Closes the right end of an autosampler's housing, 152 deep and 323 high. Measure y from the housing's front, z from its underside, and x inward from its right edge, in mm.

- The cover and floor are 1.5 sheet and frame this end with borders 15 wide, whose inner faces lie at x 1.5. Leave room for paint.
- The cover's top front corner is bevelled, 14 back and 22 down. Its rear lip hangs down 17.
- Two shafts end at x 3.5, y 77, z 34 and 276, with M5 threads.
- The rear panels lie against y 149. Their M4 screws are at x 12, z 38, 90, 186 and 281.
- A transport screw goes in at y 56, z 164; its opening takes a 19 plug.
- The part must be earthed.
- Indoor use, wiped with solvents; 400 a year.

The shaft ends already stand where this end must close, so the panel screws straight to them: two holes for M5 screws, 242 mm apart, and no brackets. With 1.5 mm sheet against the shafts, the outer face lies 0.5 mm inside the borders, which leaves room for powder coat on both.

The borders hide the panel's edges, so it needs only one bend. An 18 mm flange at the rear carries four clinch nuts for the rear panels and a stud for the earth strap. The flange stops below the cover's lip, and the top front corner is cut to follow the bevel.

DC01 is laser-cut, bent and powder-coated, like any housing sheet at this volume. The earth stud and its seat on the flange are masked from the coat, as the strap needs bare metal. A 19 mm hole lets the transport screw in.

The part in CadQuery (millimetres):

```python
"""Right side. Its outer face is at x = 0, which is x 2 in the brief, and the inside of the housing lies toward -x; y and z are as in the brief."""

import cadquery as cq

THIN = 1.5
HOUSE_D, HOUSE_H = 152, 323
BEVEL_Y, BEVEL_Z = 14, 22
LIP = 17
REAR = HOUSE_D - 2 * THIN  # inner face of the rear panels
SIDE_FLANGE = 18
EDGE_X = 12
SIDE_X = THIN + 0.5
PANEL_Z = (90, 186, 281)
STRIP_Z = 38
LOCK_Y, LOCK_Z, PLUG_D = 56, 164, 19  # the shipping screw's way in
CLINCH_HOLE = {3: 4.2, 4: 5.4, 5: 6.4, 6: 8.7}  # self-clinching nuts and standoffs
SHAFT_Y = 77
SHAFT_Z = (34, 276)
SIDE_EARTH_Z = 138
STUD_D = 4
CLEAR = {2.5: 2.9, 3: 3.4, 4: 4.5, 5: 5.5}

t, inset = THIN, 2 * THIN + 0.3
top, flange_top = HOUSE_H - inset, HOUSE_H - LIP - 2
bend = REAR - 2 * t

# folded sheet: side and rear flange
part = (
    cq.Workplane("XY", origin=(0, 0, inset))
    .moveTo(-SIDE_FLANGE, REAR)
    .lineTo(-2 * t, REAR)
    .tangentArcPoint((0, bend), relative=False)
    .lineTo(0, inset)
    .lineTo(-t, inset)
    .lineTo(-t, bend)
    .tangentArcPoint((-2 * t, REAR - t), relative=False)
    .lineTo(-SIDE_FLANGE, REAR - t)
    .close()
    .extrude(flange_top - 1 - inset)
)

# flat top of the side, with a relief slit above the bend
upper = (
    cq.Workplane("YZ")
    .polyline([
        (inset, flange_top - 1),
        (bend, flange_top - 1),
        (bend, flange_top + 1),
        (REAR, flange_top + 1),
        (REAR, top),
        (inset, top),
    ])
    .close()
    .extrude(-t)
)
bevel = (
    cq.Workplane("YZ")
    .polyline([(inset, top), (inset, top - BEVEL_Z + 1), (inset + BEVEL_Y - 0.5, top)])
    .close()
    .extrude(-t)
)
part = part.union(upper).cut(bevel)

# round cut-outs in the side
side_holes = (
    cq.Workplane("YZ")
    .pushPoints([(SHAFT_Y, z) for z in SHAFT_Z])
    .circle(CLEAR[5] / 2)
    .extrude(-t)
)
lock_hole = cq.Workplane("YZ").center(LOCK_Y, LOCK_Z).circle(PLUG_D / 2).extrude(-t)

# round cut-outs in the rear flange
flange = cq.Workplane("XZ", origin=(SIDE_X - EDGE_X, REAR, 0))
clinch_holes = (
    flange.pushPoints([(0, z) for z in (STRIP_Z, *PANEL_Z)])
    .circle(CLINCH_HOLE[4] / 2)
    .extrude(t)
)
earth_hole = (
    cq.Workplane("XZ", origin=(SIDE_X - EDGE_X, REAR, SIDE_EARTH_Z))
    .circle(STUD_D / 2)
    .extrude(t)
)

result = part.cut(side_holes).cut(lock_hole).cut(clinch_holes).cut(earth_hole)
```
